The control linkage of our helicopter joins levers and rings with plastic links that snap onto balls. Sixteen of these balls are alike, which makes 32,000 a year, so cost per piece rules.

A link's eye is 4.9 mm across and 1.6 mm thick, with a 3.5 mm spherical socket. The centre of the ball must stand 2.4 mm off the face that it is mounted on, because all lever lengths are worked out from there. The thinnest levers are aluminium, 2 mm thick and 3.2 mm wide at that spot, and nothing may stand out at the back. The eye swivels and must not catch.

If the servos stall, the worst-placed ball sees about 62 N square to its axis. It has to be replaceable from the ball's side, stay tight under vibration and not rust.

At 32,000 a year turning every ball from bar wastes time and metal. This one is headed from 304 wire with its socket, then thread-rolled; only neck and relief are cut on a lathe.

The 3.5 mm ball stands on a 1.7 mm neck that gives the eye room to swivel. At 62 N the neck bends with 62 × 1.65 / 0.48 = about 210 MPa, close to where soft 304 yields, so the hardening from cold work is welcome.

The stud is M1.6 and 2 mm long, flush with the back of the thinnest lever. It leaves 0.8 mm of metal each side in a 3.2 mm end. Its first 0.5 mm is relieved to 1.16 mm, so that the 2.6 mm foot seats on the face instead of jamming on the thread's run-out. Tightened down, the foot takes most of the bending off the stud. A 1.3 mm hexagon socket in the flat crown drives it from the front, with thread lock.

The part in FreeCAD (millimetres):

```python
"""Link ball. Its stud is relieved under the foot, so that the foot seats on the face of a tapped hole"""

import math
import FreeCAD as App
import Part
from FreeCAD import Vector

SCREW = 1.6
ROLLED_STUD = (2, 0.5, 0.58)
BALL_D, BALL_NECK, BALL_STAND, BALL_CROWN, BALL_KEY, BALL_SOCKET = 3.5, 1.7, 2.4, 1.3, 1.3, 1.2
BALL_FOOT = 1.3


def stud(length, neck, neck_r):
    """(radius, z) of an M1.6 stud that hangs under z = 0."""
    r = SCREW / 2
    return [(0, -length), (r - 0.2, -length), (r, 0.2 - length), (r, -neck), (neck_r, -neck), (neck_r, 0)]


def ball_section(stand, foot):
    """A link ball on its stud; z = 0 is the face that it seats on."""
    r, neck = BALL_D / 2, BALL_NECK / 2
    under = stand - math.sqrt(r * r - neck * neck)
    crown_r = math.sqrt(r * r - BALL_CROWN**2)
    crown = stand + BALL_CROWN
    points = [(crown_r, crown), (0, crown), *stud(*foot), (BALL_FOOT, 0), (BALL_FOOT, under - 0.62), (neck, under - 0.12), (neck, under)]
    outline = Part.makePolygon([Vector(x, 0, z) for x, z in points])
    arc = Part.Arc(Vector(neck, 0, under), Vector(r, 0, stand), Vector(crown_r, 0, crown))
    return Part.Face(Part.Wire(outline.Edges + [arc.toShape()]))


stand = BALL_STAND
foot = ROLLED_STUD

ball = ball_section(stand, foot).revolve(Vector(0, 0, 0), Vector(0, 0, 1), 360)

key_r = BALL_KEY / 2 / math.cos(math.pi / 6)
corners = [
    Vector(key_r * math.cos(i * math.pi / 3), key_r * math.sin(i * math.pi / 3), stand + BALL_CROWN)
    for i in range(6)
]
socket = Part.Face(Part.makePolygon(corners + corners[:1])).extrude(Vector(0, 0, -BALL_SOCKET))

result = ball.cut(socket)
Part.show(result)
```
